Legs and struts of an outdoor exhibit are pinned to it through one common bracket, of which 33 are needed a year. The bracket sits on flat plates and bars with two M8 button-head screws, 68 mm apart, whose heads are 14 mm across. Measured from that seat, the pin's axis lies 30 mm up, parallel to the line of the screws. The pin is an ISO 7379 shoulder screw, 12 mm in diameter with a 30 mm shoulder and an M10 thread. It holds an eye 16 mm wide and 32 mm across, which must swing freely. Struts push with up to 6 kN; a leg pulls away from the seat with 4.1 kN and, at right angles to the pin, along the seat with 3.4 kN. Crews pull the pins at every move and have no room for a nut.

Since a nut is ruled out, one ear has a reamed 12 mm hole and the other an M10 thread. The shoulder of 30 mm then sets the sum of the first ear and the gap: 13 + 17 mm. The gap leaves the 16 mm eye 1 mm of play.

I mill it from 6061-T6 bar in one set-up, with the pin holes made in a jig. The base is 90 × 36 × 10 mm. Its top lies 4 mm under the eye, and the screw heads clear the ears by 5.5 mm.

The leg's pull also tips the bracket over its edge, 18 mm from the screws: 4.1 + 3.4 × 30 / 18 = 9.8 kN, or 4.9 kN a screw. The base bends most under the gap, where it is only 10 mm thick again: at 19 mm from screw to mid-ear that is 93 N m over 600 mm³, or 155 MPa, under the 240 MPa yield. Bearing stress in the ears is at most 23 MPa.

The ears end 18 mm above the pin with 12 mm corner radii. Powder coat is masked at the fits.

CAD program (FreeCAD, mm):

```python
"""Clevis. The pin lies along x; it passes the +x ear and screws into the other."""

import FreeCAD as App
import Part
from FreeCAD import Vector

CLEAR = {3: 3.4, 4: 4.5, 5: 5.5, 6: 6.6, 8: 9, 10: 11}
CLEVIS, CLEVIS_PIN, CLEVIS_GAP, CLEVIS_EAR, CLEVIS_R, CLEVIS_SCREW, PIN = (90, 36, 10), 30, 17, 13, 12, 34, 12
UP = Vector(0, 0, 1)
BOTH = (-1, 1)


def box_on_floor(length, width, height, z=0):
    """A box centred in x and y that stands on height z."""
    return Part.makeBox(length, width, height, Vector(-length / 2, -width / 2, z))


def drill(shape, point, way, d, depth):
    """The shape with a hole, from a point on the face that looks along way."""
    return shape.cut(Part.makeCylinder(d / 2, depth, point, way * -1))


ear_top = CLEVIS_PIN + CLEVIS[1] / 2
ear = box_on_floor(CLEVIS_GAP + 2 * CLEVIS_EAR, CLEVIS[1], ear_top)
corners = [
    e for e in ear.Edges
    if abs(e.CenterOfMass.z - ear_top) < 0.01 and abs(abs(e.CenterOfMass.y) - CLEVIS[1] / 2) < 0.01
]
ear = ear.makeFillet(CLEVIS_R, corners)

part = box_on_floor(*CLEVIS).fuse(ear).removeSplitter()
part = part.cut(box_on_floor(CLEVIS_GAP, CLEVIS[1], 2 * CLEVIS_PIN, CLEVIS[2]))
for side, d in zip(BOTH, (10, PIN)):
    part = drill(part, Vector(side * CLEVIS_SCREW, 0, CLEVIS[2]), UP, CLEAR[8], CLEVIS[2])
    part = drill(part, Vector(side * (CLEVIS_GAP / 2 + CLEVIS_EAR), 0, CLEVIS_PIN), Vector(side, 0, 0), d, CLEVIS_EAR)

result = part.removeSplitter()
Part.show(result)
```
